- Stops a shaft-mounted gearmotor from turning with the conveyor drum that it drives.
- Datum: the drum shaft's axis.
- Gearmotor's face: four M8 threads on a 95 circle, at 45° to the line toward the pin. A turning sleeve, 40 across, stands 4 proud of the face.
- Fixed pin on the conveyor's frame: 16 thick, parallel to the shaft, 105 from it.
- Torque: 145 N·m in steady running, about 220 at starting, either way.
- The shaft runs in self-aligning bearings, so the gearmotor must be free to shift a little; the arm must not force it.
- Indoors, leaf dust.
- 48 a year.

At starting, the pin pushes with 220 N·m ÷ 0.105 m = 2.1 kN. The arm must take that in its own plane, yet leave the gearmotor free to float.

A flat plate does it: 6 mm mild steel, laser cut, tumbled and zinc plated. The hub is 124 mm across, which leaves 10 mm outside the four 9 mm bolt holes. Its 60 mm bore clears the turning sleeve by 10 mm.

The arm is 36 mm wide. Where it leaves the hub, 46 mm from the pin, it sees 2.1 kN × 46 mm ÷ 1,296 mm³ = 75 MPa.

The pin sits in a slot, not a hole. The slot is 16.5 mm wide, so there is little knock when the drive reverses, and 4 mm longer along the arm, so errors in the pin's distance don't load the shaft. Being flat and symmetrical, the arm fits either face of the gearmotor.

The part in CadQuery (millimetres):

```python
"""Torque arm."""

import cadquery as cq

CLEAR = {5: 5.5, 6: 6.6, 8: 9, 10: 11, 12: 13.5, 14: 15.5, 20: 22}  # clearance holes
TORQUE_X, TORQUE_T, TORQUE_HUB, TORQUE_END, TORQUE_BORE, TORQUE_PCD, TORQUE_HOLE = 105, 6, 62, 18, 60, 95, 16.5

# A flat piece about its middle plane, so that it serves left and right.
arm = (
    cq.Workplane("XY", origin=(0, 0, -TORQUE_T / 2))
    .circle(TORQUE_HUB)
    .extrude(TORQUE_T)
    .moveTo(TORQUE_X / 2, 0)
    .slot2D(TORQUE_X + 2 * TORQUE_END, 2 * TORQUE_END)
    .extrude(TORQUE_T)
)

result = (
    arm.faces(">Z")
    .workplane(origin=(0, 0, 0))
    .hole(TORQUE_BORE)
    .faces(">Z")
    .workplane(origin=(0, 0, 0))
    .moveTo(TORQUE_X, 0)
    .slot2D(4 + TORQUE_HOLE, TORQUE_HOLE)
    .cutBlind(-TORQUE_T)
    .faces(">Z")
    .workplane(origin=(0, 0, 0))
    .polarArray(TORQUE_PCD / 2, 45, 360, 4)
    .hole(CLEAR[8])
)
```
